We need the piece in the middle of the rover's body where the inner ends of four suspension torsion bars meet. Take its centre as datum. The bars run across the vehicle on two axes, 62.5 mm above and below the centre. On each axis one bar comes from the left and one from the right, with 13 mm journals that stop 1 mm short of the mid-plane and have a 1 mm end chamfer. Steel arms on the bars begin 10 mm either side of that plane.

Two upright sheet walls, 90 mm apart, stand in front and behind. M8 screws come through each, 32 mm above and below the centre. The rear pair also holds an adjuster block.

At full bump each bar pushes forward with 3.2 kN, and the block pulls back with 12.8 kN in all. The floor is 91 mm below the centre. It sits indoors in a closed box. One vehicle, one piece.

The arms fix the thickness at 20 mm and the walls fix the width at 90. I mill it from 6061-T6 block, since only one is needed and its edges must take threads.

Left and right bars share a 13.5 mm through bore on each axis. A journal bears on 8 mm of it: 3,200 / (13 × 8) = 31 MPa, which plain aluminium carries without a bush.

The M8 threads go 18 mm into the edges. The rear pair carries 6.4 kN a screw. I keep 25 mm of solid metal beside them by narrowing the central opening to 40 mm there. Between the screws it widens to 76 mm, which leaves 7 mm side walls, because less force passes there. The opening and the 35 mm corner chamfers save mass. Height is 152 mm, which leaves 6.75 mm beyond each bore. The loaded plate is still to be tested.

CAD program (CadQuery, mm):

```python
"""Anchor plate, drawn lying flat with its centre at the origin: in the vehicle x points forward, y up, and z runs along the bars."""

import cadquery as cq


def pair(dx, dy=0, x=0, y=0):
    return [(x + i * dx / 2, y + i * dy / 2) for i in (-1, 1)]


PITCH = {3: 0.5, 4: 0.7, 5: 0.8, 6: 1, 8: 1.25, 10: 1.5, 12: 1.75, 16: 2}
TUNNEL = 90  # between the two bulkheads
JOURNAL_D = 13
BAR_DROP = 125
ANCHOR_T = 20
ANCHOR_H = 152
ANCHOR_CORNER, ANCHOR_SLOT, ANCHOR_WINDOW = 35, (100, 40), (76, 48, 9)
ANCHOR_SCREWS = pair(0, 64)


def tapped(body, d, depth, face, mouths):
    """Blind threads, drilled three pitches deeper than they are tapped."""
    mouth = body.faces(face).workplane(origin=(0, 0, 0))
    body = mouth.pushPoints(mouths).hole(d, depth)
    drill = round(d - PITCH[d], 1)
    return (
        body.copyWorkplane(mouth)
        .pushPoints(mouths)
        .hole(drill, depth + 3 * PITCH[d])
    )


width, height, radius = ANCHOR_WINDOW
window = (
    cq.Workplane("XY")
    .box(width, height, ANCHOR_T)
    .edges("|Z")
    .fillet(radius)
)
slot = cq.Workplane("XY").slot2D(*ANCHOR_SLOT, angle=90).extrude(ANCHOR_T / 2, both=True)

plate = (
    cq.Workplane("XY")
    .box(TUNNEL, ANCHOR_H, ANCHOR_T)
    .edges("|Z")
    .chamfer(ANCHOR_CORNER)
    .cut(slot)
    .cut(window)
    .faces(">Z")
    .workplane(origin=(0, 0, 0))
    .pushPoints(pair(0, BAR_DROP))
    .hole(JOURNAL_D + 0.5)
)
for side in ("<X", ">X"):
    plate = tapped(plate, 8, 18, side, [(y, 0) for _, y in ANCHOR_SCREWS])

result = plate
```
